Two of these parts, one a side, join the dipper of a rock breaker arm to its elbow pivot. Measured from the elbow's axis, the dipper's flat underside lies 170 mm away and its outer side faces are at 150 mm either side of the middle. The pivot runs in a steel boss, 170 mm outside and 301 mm long, centred on the axis, with a 10 mm weld bevel round each end. The boom's fork starts 155 mm from the middle, and the boom's end stands 160 mm from the axis. Each part carries up to 220 kN in its own plane, in changing directions, plus sideways prying when the tool rakes: at the shortest reach, 41.4 kN on the tool's point, 3.92 m from the elbow, puts a couple of 162 kN m on the pair. The yearly need is 120, for outdoor use.

This is a short, heavily loaded bracket welded at both ends, so I make it one flat piece of 35 mm S355 plate. Its outer face lies flush with the dipper's side, 5 mm inside the boom's fork.

The hole is bored to 170.4 mm, so the boss slides in with 0.2 mm a side and is welded round. A rim of 125 mm radius leaves 39.8 mm of steel beside the hole and passes the boom's end with 35 mm to spare. The two sides of the hole give 2 x 39.8 x 35 = 2,786 mm², and 220 kN makes 79 MPa. Raking is harder. The two plates' middles stand 265 mm apart, so 162 kN m puts another 611 kN on each in its own plane, 831 kN if both loads come at once. The edges spread toward the dipper, so the narrowest cut through the hole's centre has 120 mm of steel, or 4,210 mm², and carries 197 MPa. The plate yields at 345 MPa, which leaves room for sideways bending. The welds' notches have less to spare, for raking loads them both ways, so they must be looked at for cracks at every service.

From the rim the edges run as straight tangents to the dipper, where the foot is 495 mm long. The long foot lowers the load on the weld and spreads it along the dipper's side. A square edge wouldn't do there: with the outer face flush, no fillet can be laid outside, and a weld on the inside alone would be pried open. So the foot has a 45° bevel 16 mm deep from each face, which leaves a 3 mm land, and it is welded right through.

The part in OpenSCAD (millimetres):

```openscad
// Elbow lug.

$fn = 360;

eps = 1;
BOSS_HOLE = 170.4;
CHEEK_T = 35;
DIPPER_BOTTOM = 170;
ELBOW_LUG = [[0, 0, 125], [270, DIPPER_BOTTOM], [-225, DIPPER_BOTTOM]];
ELBOW_BEVEL = 16;  // on both edges of the foot, which is welded right through


// Straight edges drawn tight round a row of corners and circles.
module outline(nodes) {
    hull() {
        polygon([for (n = nodes) [n[0], n[1]]]);
        for (n = nodes)
            if (len(n) > 2)
                translate([n[0], n[1]])
                    circle(r = n[2]);
    }
}


// A square bar on edge, centred on the corner that it bevels.
module bevel(length, size) {
    rotate([45, 0, 0])
        cube([length, size * sqrt(2), size * sqrt(2)], center = true);
}


module elbow_lug() {
    difference() {
        linear_extrude(CHEEK_T)
            outline(ELBOW_LUG);
        translate([0, 0, -eps])
            cylinder(d = BOSS_HOLE, h = CHEEK_T + 2 * eps);
        for (z = [0, CHEEK_T])
            translate([0, DIPPER_BOTTOM, z])
                bevel(2 * (ELBOW_LUG[1][0] + eps), ELBOW_BEVEL);
    }
}


elbow_lug();
```
